The standing rider steers the platform from a control unit in front of the chest plate. Design its housing. The chest plate's flat front face has M5 threads 68 mm to either side of the middle, 1,116 mm above the floor, and is free below them. The housing holds five 22 mm panel fittings whose bodies hang 30 mm deep: joystick, stop button, leg switch, power button and battery gauge. The joystick's knob is 26 mm across, stands 54 mm high and tilts 15°; the stop button's head is 30 mm across and must stay clear of it. A cable comes in from below, and the wiring must be reachable. A hand may lean on the front edge with 100 N. Twenty a year, for indoor use.

Twenty housings don't pay for a mould, so this one is sintered from PA12, with 3 mm walls and its ears and bosses in one piece. It is a box open below, 116 mm wide, 126 mm deep and 46 mm high. A lid closes it on three bosses with M3 inserts; 16 mm remain under the fittings for wires.

The stop button sits 68 mm from the joystick. Tilted, the knob reaches 27 mm and the button's head 15, so 26 mm stay free.

A hand on the front edge gives 100 × 126 = 12.6 N m. Two screws close to the box's own height would hold that poorly, so a gusset runs 40 mm down on each side and its foot leans on the chest plate. That puts 56 mm between foot and screws, and each screw takes about 113 N. The ears are 6 mm thick.

CAD program (CadQuery, mm):

```python
"""Console. x counts from the middle and z from the floor; the chest plate's front face lies at y = 250, and forward is -y."""

import cadquery as cq

WALL = 3  # the housing's sides and top
CLEAR = {3: 3.4, 4: 4.5, 5: 5.5, 6: 6.6, 8: 9}  # clearance holes by thread
CHEST_Y = 250
CONSOLE_Y, CONSOLE_Z, CONSOLE_HALF, CONSOLE_NOSE = 124, (1100, 1146), 58, (44, 22)
CONSOLE_SCREWS, CONSOLE_EAR = [(-68, 1116), (68, 1116)], (20, 6)  # the ears' height and thickness
CONSOLE_GUSSET, CONSOLE_LID_SCREWS = (60, 40), [(-47, 240), (47, 240), (0, 132)]  # the gussets' length and depth; they lean on the chest plate
FITTINGS = [(10, 204), (-34, 152), (2, 156), (36, 172), (-34, 210)]  # joystick, stop, gauge, power, legs
PANEL_HOLE = 22.3


def flipped(points):
    """The same corners on the other side of x = 0, in the order that carries the outline on."""
    return [(-x, y) for x, y in reversed(points)]


def console_block(inset, height):
    """The console's rounded outline, drawn in by inset and raised from its lower rim."""
    nose, cheek = CONSOLE_NOSE
    points = [
        (nose - inset / 2, CONSOLE_Y + inset),
        (CONSOLE_HALF - inset, CONSOLE_Y + cheek + inset / 2),
        (CONSOLE_HALF - inset, CHEST_Y - inset),
    ]
    return (
        cq.Workplane("XY", origin=(0, 0, CONSOLE_Z[0]))
        .polyline(points + flipped(points))
        .close()
        .extrude(height)
        .edges("|Z and (not >Y)")
        .fillet(4)
        .edges("|Z and >Y")
        .fillet(2)
    )


z0, z1 = CONSOLE_Z
rim = cq.Workplane("XY", origin=(0, 0, z0))
top = cq.Workplane("XY", origin=(0, 0, z1))

console = (
    console_block(0, z1 - z0)
    .faces(">Z")
    .edges()
    .chamfer(1.5)
    .cut(console_block(WALL, z1 - z0 - WALL))
    .cut(top.pushPoints(FITTINGS).circle(PANEL_HOLE / 2).extrude(-WALL))
)

# bosses for heat-set inserts
console = console.union(rim.pushPoints(CONSOLE_LID_SCREWS).circle(10 / 2).extrude(z1 - z0 - 1))
console = console.cut(rim.pushPoints(CONSOLE_LID_SCREWS).circle(4 / 2).extrude(9))

# gusset and ear on the +x side, then their mirror images
(length, depth), (height, t) = CONSOLE_GUSSET, CONSOLE_EAR
x, z = CONSOLE_SCREWS[1]
inner = CONSOLE_HALF - WALL
gusset = (
    cq.Workplane("YZ", origin=(inner, 0, 0))
    .polyline([(CHEST_Y - length, z0), (CHEST_Y - t, z0 - depth), (CHEST_Y - 2, z0 - depth), (CHEST_Y - 2, z0)])
    .close()
    .extrude(WALL)
)
chest = cq.Workplane("XZ", origin=(0, CHEST_Y, 0))
ear = (
    chest.polyline([
        (inner, z0 - depth),
        (inner + t, z0 - depth),
        (x + height / 2, z - height / 2),
        (x + height / 2, z + height / 2),
        (inner, z + height / 2),
    ])
    .close()
    .extrude(t)
    .edges("|Y and >X")
    .fillet(8)
)
for bracket in (gusset, ear):
    console = console.union(bracket).union(bracket.mirror("YZ"))
console = console.cut(chest.pushPoints(CONSOLE_SCREWS).circle(CLEAR[5] / 2).extrude(t))

result = console
```
